Housing and cylinder of a two-finger air gripper. Millimetres from the rear face and bore axis; x is finger travel.
- Rear: 26 mm spigot, 3 high, for an H9 fit; M6 at x ±18.
- Sides: M6 at x ±18.5, station 36.5, from either side.
- Piston 25, rear face at 11.5, front stop at 31.9. Behind it, a 25.9 cap between a 26 x 1.2 retaining ring at 3.5 and a shoulder at 8.5.
- Spring 19, seated at 47.1; rod 13.9, lip seal 18 x 2.2.
- Two M5 ports.
- Two 4 mm switches sensing 6 behind the tip; magnet at 19.1 to 27.0.
- Levers 7 thick, shafts 4 x 26 at x ±16, station 64.
- Guide seat at 69: M3 at (±22, ±15.2), 3 mm dowels at (7, 14), (-7, -14).
- Cover rim at 58, 73.5 x 47.5, with an inward bead 2.2 x 1.7, to be stretched by 0.5 a side.
- 0.6 MPa, coolant; 1,500 yearly; room 85 x 55.

Nearly everything sits on or round one axis, so I turn the body from 6061-T6 bar and mill the rest. At 1,500 a year a casting tool is hard to justify. Hard anodising gives the bore a wearing surface. It also closes holes by 0.025 mm: the 4 mm shaft holes would end at 3.975 mm, too tight for the 3.99 mm shafts, and the 2.97 mm dowel holes at 2.945 mm. So I have both plugged while the body is anodised. They keep their size, which leaves the shafts 0.01 mm of play, and their bare metal lies under the cover.

The rear is 54 mm in diameter with flats 48 apart. That leaves flats only 25 wide, too narrow for M6 holes 37 apart, so the body steps out to 74 mm from station 32.

The rear air passage opens into a 26.5 mm undercut, and 30 degree ramps lead down to the 25 mm bore. The piston seal therefore never crosses a drilled edge.

Both switch bores run in from the rear, 35 deep, so a switch senses up to station 29, past the magnet's last position. They leave 1.3 mm to the undercut.

A 7.2 mm slot from the front takes both levers. Each shaft hole is threaded M5 at both ends, for set screws that trap the shaft. A 2 mm groove behind a lip holds the cover's bead. The bead is 2.2 mm wide, so the groove nips it by 0.2 mm. The lip, 70.8 x 44.8 mm, fills the rim; the bead stands 1.7 mm in from there, which makes its opening 67.4 x 41.4 mm. The groove's floor is 68.4 x 42.4 mm and stretches it by 0.5 mm a side.

The model, in CadQuery:

```python
"""Body."""

from math import asin, degrees, radians, tan
import cadquery as cq

lead_in = 0.3
edge_break = 0.3
flats = 48
rear_d, rear_end = 54, 32
wide_d, wide_end = 74, 58
wide_blend, wide_chamfer = 1.5, 0.5
switch_w, switch_depth, switch_length, switch_pitch = 8, 6.5, 33.5, 16
c_slot_neck = 3  # in each groove's floor: the C-slot of a 4 mm round cylinder switch
c_slot_d, c_slot_y, c_slot_open, c_slot_length = 4.2, 14.6, 32, 35  # a switch that senses 6 behind its tip reaches 2 past the magnet
mount_m, mount_thread, mount_bore = 6, 12, 5.1  # M6 from either flat, or M5 bolts right through
mount_pitch, mount_z = 37, 36.5
index_depth = 0.2  # the fine vee line through the left mounting hole of the grooved flat
rear_mount_pitch, rear_mount_drill = 36, 15  # two M6 in the rear face
port_m = 5
ports = {"air": (-7, 10.5), "breather": (7, 25.5)}  # y, z
spot_d, spot_x = 10, 23.5
port_thread, port_drill, port_passage, passage_depth = 7.2, 8.4, 2, 14.5
finger_stroke = 7
cover_step = 0.5
cover_d = wide_d - 2 * cover_step
cover_flats = flats - 2 * cover_step
cover_wall = 1.1
bead_w = 2
bead_h = 1.2
lip_d, lip_flats = cover_d - 2 * cover_wall, cover_flats - 2 * cover_wall
seat_d, seat_flats = lip_d - 2 * bead_h, lip_flats - 2 * bead_h
lip_start, lip_end = wide_end + bead_w, 61
nose_d, nose_flats, nose_end = 60, 37, 69
pivot_x, pivot_z = 16, 64
arm = 14.5  # from the pivot to the ball
swing = degrees(asin(finger_stroke / 2 / arm))
piston_stroke = 2 * pivot_x * tan(radians(swing))
lever_t = 7
lever_slot_w, lever_slot_l, lever_slot_floor = lever_t + 0.2, 56, 52.2
shaft_bore = 4  # these and the dowel holes are plugged for anodising
set_m = 5
set_thread = 6.8
set_drill = 8.1
bolt_m = 3
bolt_x = 22
bolt_y = 15.2
bolt_thread = 7
bolt_drill = 8.5
dowel_in = 4.5
dowel_drill = 5.5
dowel_pilot = 2.8
dowel_press = 2.97
dowels = [(7, 14), (-7, -14)]
ramp = lambda large, small: (large - small) / 2 / tan(radians(30))  # the length of a lead-in for a seal
bore_d = 25
coat_room = 0.05  # hard anodising closes a hole by half of this
recess_d, recess_depth, recess_end = 26 + coat_room, 3.5, 8.5  # locating recess, 26 H9 after coating
ring_t, ring_groove_d, ring_groove_w, ring_lead_d = 1.2, 27.3, 1.4, 26.7  # DIN 472, 26 x 1.2, with room for the coat
stop_d = 25.3  # the rib that stops the cap
undercut_d, undercut = 26.5, (9.4, 11.6)  # the air passage opens here, clear of the piston seal's lip
cap_z = recess_depth + ring_t
cap_h = 6.8
piston_z = cap_z + cap_h
flange_end = 10.4
bumper_t = 2
bore_end = piston_z + flange_end + bumper_t + piston_stroke
rod_bore = 14
rod_groove_d = 18
rod_groove = (48.3, 50.8)
spring_pocket_d, spring_floor = 20, 47.1
tap_drill = {2: 1.6, 3: 2.5, 5: 4.2, 6: 5}
drill_point = 118


def half_section(points):
    """Half of a turned section, from (diameter, z) corners."""
    return cq.Workplane("XZ").polyline([(d / 2, z) for d, z in points]).close()


def bored(steps, point=True, mouth=lead_in):
    """The room of a chamfered hole that runs down from z = 0 in (diameter, depth) steps."""
    first, (last, bottom) = steps[0][0], steps[-1]
    corners, top = [(0, 0), (first + 2 * mouth, 0)], mouth
    for d, depth in steps:
        corners += [(d, -top), (d, -depth)]
        top = depth
    corners.append((0, -bottom - point * last / 2 / tan(radians(drill_point / 2))))
    return half_section(corners).revolve(360, (0, 0, 0), (0, 1, 0))


def tapped(m, thread, drill):
    return bored([(m, thread), (tap_drill[m], drill)])


def groove(outer, inner, span):
    return [(outer, span[0]), (inner, span[0]), (inner, span[1]), (outer, span[1])]


def cut_holes(part, hole, planes):
    """Takes the same hole out of the part, at each plane."""
    for plane in planes:
        part = part.cut(hole.val().moved(plane.location))
    return part


ring_end = recess_depth + ring_groove_w
ring_ramp = [(ring_lead_d, ring_end), (recess_d, ring_end + ramp(ring_lead_d, recess_d))]
cap_stop = [(recess_d, recess_end), (stop_d, recess_end + ramp(recess_d, stop_d))]
bore_ramp = [(undercut_d, undercut[1]), (bore_d, undercut[1] + ramp(undercut_d, bore_d))]
body_bore = [
    (recess_d + 2 * wide_chamfer, 0), (recess_d, wide_chamfer), (recess_d, recess_depth), (ring_groove_d, recess_depth), (ring_groove_d, ring_end),
    *ring_ramp, *cap_stop, (stop_d, undercut[0]), (undercut_d, undercut[0]), *bore_ramp, (bore_d, bore_end),
    (spring_pocket_d + 2 * lead_in, bore_end), (spring_pocket_d, bore_end + lead_in), (spring_pocket_d, spring_floor),
    (rod_bore + 2 * lead_in, spring_floor), (rod_bore, spring_floor + lead_in),
    *groove(rod_bore, rod_groove_d, rod_groove), (rod_bore, nose_end)]
body_outside = [
    (rear_d - 2 * edge_break, 0), (rear_d, edge_break), (rear_d, rear_end), (wide_d - 2 * wide_chamfer, rear_end), (wide_d, rear_end + wide_chamfer),
    (wide_d, wide_end - wide_chamfer), (wide_d - 2 * wide_chamfer, wide_end),
    (seat_d, wide_end), (seat_d, lip_start), (lip_d, lip_start), (lip_d, lip_end - wide_chamfer), (lip_d - 2 * wide_chamfer, lip_end),
    (nose_d, lip_end), (nose_d, nose_end)]
body_side = [
    (flats, 0), (flats, wide_end - wide_chamfer), (flats - 2 * wide_chamfer, wide_end),
    (seat_flats, wide_end), (seat_flats, lip_start), (lip_flats, lip_start), (lip_flats, lip_end - wide_chamfer),
    (lip_flats - 2 * wide_chamfer, lip_end), (nose_flats, lip_end), (nose_flats, nose_end)]
bolts = [(sx * bolt_x, sy * bolt_y) for sx in (1, -1) for sy in (1, -1)]

side = (
    cq.Workplane("YZ")
    .polyline([(w / 2, z) for w, z in body_side] + [(-w / 2, z) for w, z in body_side[::-1]])
    .close()
    .extrude(wide_d, both=True)
)
body = half_section(body_outside + body_bore[::-1]).revolve(360, (0, 0, 0), (0, 1, 0)).intersect(side)
body = (
    body.edges("|Z")
    .filter(lambda e: abs(e.Center().y) > flats / 2 - 0.01 and abs(e.Center().x) > rear_d / 2)
    .fillet(wide_blend)
)

# Switch grooves
grooves = cq.Workplane("XZ", origin=(0, flats / 2, 0)).rarray(switch_pitch, 1, 2, 1)
body = body.cut(grooves.slot2D(2 * switch_length, switch_w, 90).extrude(switch_depth))
body = body.cut(
    cq.Workplane("XZ", origin=(0, flats / 2, 0))
    .rarray(switch_pitch, 1, 2, 1)
    .slot2D(2 * c_slot_open, c_slot_neck, 90)
    .extrude(flats / 2 - c_slot_y)
)
body = cut_holes(body, bored([(c_slot_d, c_slot_length)]),
                 [cq.Plane((s * switch_pitch / 2, c_slot_y, 0), (1, 0, 0), (0, 0, -1)) for s in (1, -1)])

# Index line and mounting holes
body = body.cut(
    cq.Workplane("XY", origin=(-mount_pitch / 2, flats / 2, rear_end))
    .polygon(4, 2 * index_depth)
    .extrude(wide_end - rear_end)
)
body = cut_holes(body, bored([(mount_m, mount_thread), (mount_bore, flats / 2)], point=False),
                 [cq.Plane((sx * mount_pitch / 2, sy * flats / 2, mount_z), (1, 0, 0), (0, sy, 0)) for sx in (1, -1) for sy in (1, -1)])
body = cut_holes(body, tapped(mount_m, mount_thread, rear_mount_drill),
                 [cq.Plane((s * rear_mount_pitch / 2, 0, 0), (1, 0, 0), (0, 0, -1)) for s in (1, -1)])

# Ports, their spot faces and the passages to the bore
for y, z in ports.values():
    face = cq.Plane((spot_x, y, z), (0, 1, 0), (1, 0, 0))
    body = cut_holes(body, bored([(port_m, port_thread), (tap_drill[port_m], port_drill)], point=False), [face])
    body = body.cut(cq.Workplane(face).circle(spot_d / 2).extrude(rear_d / 2 - spot_x + 1))
    body = body.cut(cq.Workplane(face).circle(port_passage / 2).extrude(-passage_depth))

# Lever slot, shaft holes and the holes in the guide's seat
body = body.cut(
    cq.Workplane("XY", origin=(0, 0, nose_end))
    .slot2D(lever_slot_l, lever_slot_w)
    .extrude(lever_slot_floor - nose_end)
)
body = body.newObject(body.faces(">Z").val().innerWires()).edges().chamfer(lead_in)
body = cut_holes(body, bored([(set_m, set_thread), (tap_drill[set_m], set_drill), (shaft_bore, nose_flats / 2)], point=False),
                 [cq.Plane((sx * pivot_x, sy * nose_flats / 2, pivot_z), (1, 0, 0), (0, sy, 0)) for sx in (1, -1) for sy in (1, -1)])
seat = lambda spots: [cq.Plane((x, y, nose_end), (1, 0, 0), (0, 0, 1)) for x, y in spots]
body = cut_holes(body, tapped(bolt_m, bolt_thread, bolt_drill), seat(bolts))
body = cut_holes(body, bored([(dowel_press, dowel_in), (dowel_pilot, dowel_drill)]), seat(dowels))

result = body
```
